A worm gear motor rides on the conveyor's drive shaft and would spin round it if nothing held it. Design the link that holds it to the frame.

Seen along the shaft, with its axis as datum: the gearbox face has four M6 threads on a 65 mm circle, at 45° to the horizontal. A turning hub, 25 mm across, stands 3.5 mm out of that face. The frame offers one M8 bolt on a spacer, 110 mm along the belt and 18.5 mm below the axis. The spacer ends 4 mm from the plane of the gearbox face. Heads of the M6 screws may stand 6 mm off your part. Peak torque is 7.6 N m, in either direction. It is damp there. Quantity: 20 a year.

The gearbox face and the spacer leave 4 mm between them, so a flat 4 mm plate joins them without a bend. It is laser-cut S235, tumbled and zinc plated against the damp.

The bolt is √(110² + 18.5²) = 111.5 mm from the axis, so it takes 7.6 / 0.1115 = 68 N. Each gearbox screw takes up to 7,600 / (4 × 32.5) + 68 / 4 = 75 N. Even a strip as narrow as the tip, 28 mm, would see only 68 × 70 / (4 × 28² / 6) = 9 MPa at the edge of the round end. Strength doesn't decide the outline.

The round end is 84 mm across, which puts metal all round the four 6.6 mm holes. Its 40 mm eye clears the turning hub by 7.5 mm. Straight tangents run from there to the 28 mm tip with its 9 mm hole. The clearance holes take up small errors between shaft and frame.

The model, in build123d:

```python
"""Torque arm. The origin lies on the shaft's axis, in the gearbox face; x points down, y along the belt and z toward the frame."""

import math
from build123d import *

CLEAR = {3: 3.4, 4: 4.5, 5: 5.5, 6: 6.6, 8: 9, 10: 11}
BELT_Z = 745
BELT_T = 3
FRAME_H = 80
FRAME_Z = BELT_Z - FRAME_H / 2
BOLT_ROW = 19  # two rows of M8 bolts, above and below the frame's middle
BED_Z = BELT_Z - BELT_T
DRUM_D = 75
DRUM_Z = BED_Z - DRUM_D / 2
GEAR_PCD = 65
ARM_T, ARM_L, ARM_D, ARM_EYE, ARM_TIP_D = 4, 110, 84, 40, 28  # torque arm
ARM_DROP = DRUM_Z - (FRAME_Z - BOLT_ROW)


def polar(r, degrees, x=0, y=0):
    return x + r * math.cos(math.radians(degrees)), y + r * math.sin(math.radians(degrees))


reach, heading = math.hypot(ARM_DROP, ARM_L), math.degrees(math.atan2(-ARM_L, ARM_DROP))
flare = math.degrees(math.acos((ARM_D - ARM_TIP_D) / 2 / reach))
with BuildPart() as part:
    with BuildSketch():
        with BuildLine():
            root = ThreePointArc(*[polar(ARM_D / 2, heading + a) for a in (flare, 180, -flare)])
            tip = ThreePointArc(*[polar(ARM_TIP_D / 2, heading + a, ARM_DROP, -ARM_L) for a in (-flare, 0, flare)])
            Line(root @ 1, tip @ 0)
            Line(tip @ 1, root @ 0)
        make_face()
        Circle(ARM_EYE / 2, mode=Mode.SUBTRACT)
        with PolarLocations(GEAR_PCD / 2, 4, 45):
            Circle(CLEAR[6] / 2, mode=Mode.SUBTRACT)
        with Locations((ARM_DROP, -ARM_L)):
            Circle(CLEAR[8] / 2, mode=Mode.SUBTRACT)
    extrude(amount=ARM_T)

result = part.part
```
